Under the leak pan of a PCB spray etching machine, a well collects the ferric chloride that drips into the pan, at up to 50 °C, so that a float switch stops the machine before 0.5 L has gathered. It stands on the plinth's floor and reaches the pan's upper face, 110 mm higher. Measured from that floor, the switch trips at a depth of 61 mm, its 24 mm float hangs 12 mm to the left of the well's axis, and an overflow pipe, 22 mm outside and 16 mm in bore, leaves to the rear at 82 mm; the only load is the liquid itself, and 30 wells are needed a year.

Standard PVC pipe resists ferric chloride and is already a round vessel, so at 30 a year I only saw it to length and drill it. The pipe is 76 mm outside and 71 mm in bore. At the trip depth it holds π/4 x 7.1² x 6.1 = 242 cm³, about half of what is allowed; a bore above 102 mm would gather more than 0.5 L.

The float's edge comes 12 + 12 = 24 mm from the axis, which leaves 11.5 mm to the wall, so it rises freely.

The lower end is welded to the plinth's floor, which closes it. The upper one ends flush with the pan, 110 mm up, so that no rim holds liquid back.

One hole of 22.1 mm, through the rear wall only, takes the overflow pipe. That pipe's bore begins 74 mm up, 13 mm above the trip level, so the switch acts before anything runs off.

The part in CadQuery (millimetres):

```python
"""Leak well."""

import cadquery as cq

T = 10
PLINTH_H = 120
LEAK_OUTLET_Z = 92
VP16_D = 22
VU65_D, VU65_BORE = 76, 71
CEMENT = 0.1

outlet = (
    cq.Workplane("XZ", origin=(0, 0, LEAK_OUTLET_Z - T))
    .circle((VP16_D + CEMENT) / 2)
    .extrude(-VU65_D)
)

result = (
    cq.Workplane("XY")
    .circle(VU65_D / 2)
    .circle(VU65_BORE / 2)
    .extrude(PLINTH_H - T)
    .cut(outlet)
)
```
